The drum of a concrete mixer hangs in a yoke that tilts between two posts. Please design the yoke's main member. Sizes are from the point where the tilt axis crosses the drum's axis, with the drum upright.

On the tilt axis, a 50 mm round stub is welded in on one side and a 53 mm round tube on the other, both reaching from about 360 to 407 mm out. Directly below, a 48 mm round boss is welded in, from 296 to 360 mm down; it holds the drum's axle.

The drum's rim turns at 353 mm radius, and the posts' inner faces are 410 mm out. Below the axis, the drum's bowl is up to 312 mm in radius. Its bottom corner is rounded at 42 mm, and its floor falls from 259 mm down at that corner to 290 mm at the hub. The hub is 180 mm across, with a 62 mm bore into which the boss reaches 6 mm; its underside turns 302 mm down and its bolt ends 304.5 mm down. Nothing may swing beyond 470 mm from the tilt axis.

The boss carries 2,350 N, which acts through the tilt axis at any tilt, and the posts support the yoke 430 mm out on each side. It works in wet cement. 3,000 a year.

One bent tube does the job without corner joints: S235, 60 × 40 × 2.5 mm, with the 40 mm side across the narrow gap. The arms' centre lines are 380 mm out, which leaves 7 mm to the drum's rim and 10 mm to the posts. The bends have a 200 mm radius, five times the tube's depth, and pass about 19 mm from the bowl.

The bottom runs 332 mm below the axis, which leaves 7.5 mm between the tube and the hub's bolt ends. The boss then stands out 16 mm above the tube and 8 mm below, which gives room for a weld at both walls.

As a beam on the posts, the middle sees 2,350 × 860/4 = 505 N·m, or 86 MPa in the full section (93 MPa with twist, when level, and at most about 113 MPa near half tilt, where the tube bends both ways and twists at once; S235 yields at 235 MPa). The 48 mm hole leaves only 6 mm of wall on each side, so the boss must be welded all round at top and bottom to carry the load across.

The arms end on the tilt axis in half-round saddles for the stub and tube.

CAD program (OpenSCAD, mm):

```openscad
// Cradle.

$fn = 96;
bend_fn = 288;  // facets per turn of the large bends
eps = 0.01;

boss_d = 48;
cradle_w = 60;
cradle_h = 40;
cradle_wall = 2.5;
cradle_corner = 5;
arm_y = 380;
cradle_drop = 332;
cradle_bend = 200;
trunnion_d = 50;
eye_d = 53;

// Stations [y, z, angle] down one arm, along the base and up the other arm.
function path(extra) = concat(
    [[-arm_y, extra, 0]],
    [for (side = [0, 1], i = [0 : bend_fn / 4])
        let (a = 90 * side + i * 360 / bend_fn)
        [(2 * side - 1) * (arm_y - cradle_bend) - cradle_bend * cos(a),
         cradle_bend - cradle_drop - cradle_bend * sin(a),
         a]],
    [[arm_y, extra, 180]]
);

// Rounded rectangle, counter-clockwise.
function section(width, height, corner) = [
    for (q = [0 : 3], i = [0 : $fn / 4])
        let (a = 90 * q + i * 360 / $fn)
        [(q == 0 || q == 3 ? 1 : -1) * (width / 2 - corner) + corner * cos(a),
         (q < 2 ? 1 : -1) * (height / 2 - corner) + corner * sin(a)]
];

// Section swept along the path; extra lengthens both ends.
module bar(width, height, corner, extra = 0) {
    stations = path(extra);
    outline = section(width, height, corner);
    n = len(outline);
    m = len(stations);

    polyhedron(
        points = [
            for (s = stations, p = outline)
                [p[0], s[0] + p[1] * cos(s[2]), s[1] + p[1] * sin(s[2])]
        ],
        faces = concat(
            [[for (j = [n - 1 : -1 : 0]) j]],
            [for (k = [0 : m - 2], j = [0 : n - 1])
                let (next = (j + 1) % n)
                [k * n + j, k * n + next, (k + 1) * n + next, (k + 1) * n + j]],
            [[for (j = [0 : n - 1]) (m - 1) * n + j]]
        ),
        convexity = 6
    );
}

module cradle() {
    difference() {
        bar(cradle_w, cradle_h, cradle_corner);
        bar(cradle_w - 2 * cradle_wall, cradle_h - 2 * cradle_wall,
            cradle_corner - cradle_wall, eps);

        for (end = [[-arm_y, trunnion_d], [arm_y, eye_d]])
            translate([0, end[0], 0])
                rotate([90, 0, 0])
                    cylinder(h = 2 * cradle_h, d = end[1], center = true);

        translate([0, 0, -cradle_drop])
            cylinder(h = 2 * cradle_h, d = boss_d, center = true);
    }
}

cradle();
```
